A fuse carrier is pushed up into this insulating body of an outdoor 12 kV pole fuse. Heights are from its lower end.

- Two terminal shanks, 19.6 mm across: one on the axis, its shoulder seated at 387 mm, one horizontal at 46 mm.
- Inside: a 76 mm throat up to 24 mm; contact parts reaching 39 mm from the axis up to 72 mm, and 22 mm at 103 mm; a contact 38 mm across, hanging from 369 mm.
- An earthed band, 24 mm wide, grips a 68 mm diameter at 240 mm.
- Lead to band: 120 mm of air and 240 mm of creepage. Rubber cones add 54 mm at the top, 51 mm at the side.
- Load: 53 N of weight, 150 N up or down, and an estimated 1.3 kN downward jolt.
- The maker is a porcelain works. Fired lengths stray by 3%.
- 20,000 a year.

Porcelain insulates outdoors for decades, and this works makes it. The body is extruded hollow, turned leather-hard, glazed, fired and cut to length. A 3% stray over 387 mm is 12 mm, so the foot, top boss and top entry are ground and the 20 mm side hole is diamond-drilled after firing.

The barrel's 82 mm bore leaves 3 mm for cement round the throat. Above the lower contact parts the bore narrows to 44 mm, which clears the upper contact by 3 mm and lets the outside shrink from 105 mm to a 70 mm core.

Four 105 mm sheds stand on each side of the band. From the top cone to the band they give about 223 mm of path, or 277 mm with the cone.

Between barrel and band the waist is weakest, and jolt and weight put 1,353 N / 2,110 mm² = 0.64 MPa on it. Turned corners are rounded, since sharp ones crack in firing.

CAD program (CadQuery, mm):

```python
"""Housing. Its lower end is at z = 38; z = 0 is the rim of the rain skirt fitted below it."""

from math import cos, radians, sin, tan
import cadquery as cq

SHED_D, SHED_TIP_R, SHED_SLOPE, SHED_UNDER = 105, 3.8, 28, 6
SHEDS, SHED_PITCH, LOWER_SHED_Z, UPPER_SHED_Z = 4, 28, 164, 310
CORE_D, WAIST_D, WAIST_TOP = 70, 68, 297
BARREL_D, BARREL_TOP, NECK_Z = 105, 135, 153
CROWN_D, CROWN_FOOT_D, CROWN_Z = 54, 64, 419
BOSS_D, BOSS_Z = 34, 425  # under the top cone
CAVITY_D, CAVITY_TOP, BORE_D, BORE_FOOT, CEILING_Z, ENTRY_D = 82, 130, 44, 146, 410, 20
SIDE_Z = 84
SKIRT_H = 38


def turned(*corners):
    """A solid about z from its (radius, height) corners; a third number rounds that corner."""
    points = [corner[:2] for corner in corners]
    half = cq.Sketch().polygon(points + points[:1])
    for r, z, radius in (corner for corner in corners if len(corner) == 3):
        half = half.reset().vertices(cq.selectors.NearestToPointSelector((r, z, 0))).fillet(radius)
    return cq.Workplane("XZ").placeSketch(half.reset()).revolve(360, (0, 0, 0), (0, 1, 0))


def shed(z, root_d=CORE_D, root_r=8):
    """The corners of the shed whose rounded tip is at height z: under root, tip, upper root."""
    reach, lean = SHED_TIP_R / sin(radians(SHED_SLOPE + SHED_UNDER) / 2), radians(SHED_UNDER - SHED_SLOPE) / 2
    r, z = SHED_D / 2 - SHED_TIP_R + reach * cos(lean), z + reach * sin(lean)
    return [(CORE_D / 2, z - (r - CORE_D / 2) * tan(radians(SHED_UNDER)), 3.5), (r, z, SHED_TIP_R),
            (root_d / 2, z + (r - root_d / 2) * tan(radians(SHED_SLOPE)), root_r)]


def housing_body(stock=0):
    """Barrel, four sheds, waist, four sheds and crown; then down the inside. Foot, boss and top entry have the stock for grinding."""
    lower = [c for k in range(SHEDS - 1) for c in shed(LOWER_SHED_Z + k * SHED_PITCH)]
    upper = [c for k in range(SHEDS - 1) for c in shed(UPPER_SHED_Z + k * SHED_PITCH)]
    last, foot, top, entry = (SHEDS - 1) * SHED_PITCH, SKIRT_H - stock, BOSS_Z + stock, ENTRY_D / 2 - stock
    return turned(
        (CAVITY_D / 2, foot, 1), (BARREL_D / 2, foot, 3), (BARREL_D / 2, BARREL_TOP, 25), (CORE_D / 2, NECK_Z, 4),
        *lower, *shed(LOWER_SHED_Z + last, WAIST_D, 6),
        (WAIST_D / 2, WAIST_TOP, 1.5), (CORE_D / 2, WAIST_TOP + 1.5, 1.5),
        *upper, *shed(UPPER_SHED_Z + last, CROWN_FOOT_D, 12),
        (CROWN_D / 2, CROWN_Z, 1.5), (BOSS_D / 2, CROWN_Z, 1), (BOSS_D / 2 - 1, top, 1.5), (entry, top, 0.5),
        (entry, CEILING_Z, 1), (BORE_D / 2, CEILING_Z, 5), (BORE_D / 2, BORE_FOOT, 8), (CAVITY_D / 2, CAVITY_TOP, 8))


side_entry = cq.Workplane("YZ").center(0, SIDE_Z).circle(ENTRY_D / 2).extrude(-BARREL_D)

result = housing_body().cut(side_entry)
```
